The battery of a toy quadcopter slides into a bay 46.6 mm long, 20.8 mm wide and 8.2 mm high. The cell is a soft pouch of 10 g, 20 x 7.5 mm, and comes in lengths from 40 to 42 mm. It must not rattle, and no hard edge may press on its ends. In a crash it pushes endways with about 29 N.

We want the same part at both ends of the bay, one fixed to the hull's wall and one to the door. At the door end, two 1.2 mm leads run across the upper part of the cell's end and need to stay free. Hard pieces rise from the bay's floor at both ends: against the hull's wall a rib 11 mm wide, 1.1 mm thick and 1.2 mm high, and on the door two toes, each 3 mm wide, 1.3 mm thick and 1.1 mm high. When the door's screw is out, the part there should help to push the door open. That makes 100,000 a year.

A cell of 40 mm leaves 3.3 mm at each end, and one of 42 mm leaves 2.3 mm. A pad 4.0 mm thick is therefore always squeezed, by 18% to 43%. It holds every cell length without rattle and pushes the door out when the screw is removed.

The pad is 18 mm wide, almost the whole cell, but only 4.4 mm high. Set 1.3 mm above the floor of the 8.2 mm bay, just clear of the rib and the toes, it leaves 2.5 mm above for the two leads. In a crash, 29 N over 18 x 4.4 = 79 mm² is 0.37 MPa. That will flatten soft foam for a moment, and once it is thinner than 1.3 mm the pouch's end lands on the door's hard toes, which must not happen. Soft polyurethane foam of 240 kg/m³ is a fifth solid, so 4.0 mm of it could go down to 0.8 mm, 0.5 mm less than the toes.

The pad therefore has two layers: 1.0 mm of solid rubber, 60 Shore A, on the wall or the door, and 3.0 mm of that soft foam toward the cell. Even flattened, the foam keeps 3.0 / 5 = 0.6 mm. With a 42 mm cell the pad behind still pushes too, with about 0.04 MPa, and under 0.37 + 0.04 = 0.41 MPa the rubber, with a modulus of about 4 MPa, gives by 10%, to 0.9 mm. Together that is 1.5 mm, 0.2 mm more than the toes, so the push stays spread over the pad.

The foam alone takes up the cell's length, squeezed by 0.7 to 1.7 mm, or 23% to 57%. At the most it pushes with roughly 0.1 MPa, or 8 N, which a thumb easily holds while the door's screw goes in.

The two sheets are bonded together, with adhesive on the rubber's free face, and die cut as one, so the pad needs no mould and no fastener. The corners are rounded by 1 mm.

The model, in FreeCAD:

```python
"""Cell pad."""

import FreeCAD as App
import Part
from FreeCAD import Vector

PAD_R = 1.0
CELL_PAD = (4.4, 18.0, 4.0)  # from z = 0, the glued face, 1.0 of rubber and then 3.0 of soft foam: flattened, still thicker than the door's 1.3 mm toes
size = CELL_PAD

pad = Part.makeBox(size[0], size[1], size[2], Vector(-size[0] / 2, -size[1] / 2, 0))
corners = [e for e in pad.Edges if e.BoundBox.ZLength > size[2] / 2]
pad = pad.makeFillet(PAD_R, corners)

result = pad
Part.show(result)
```
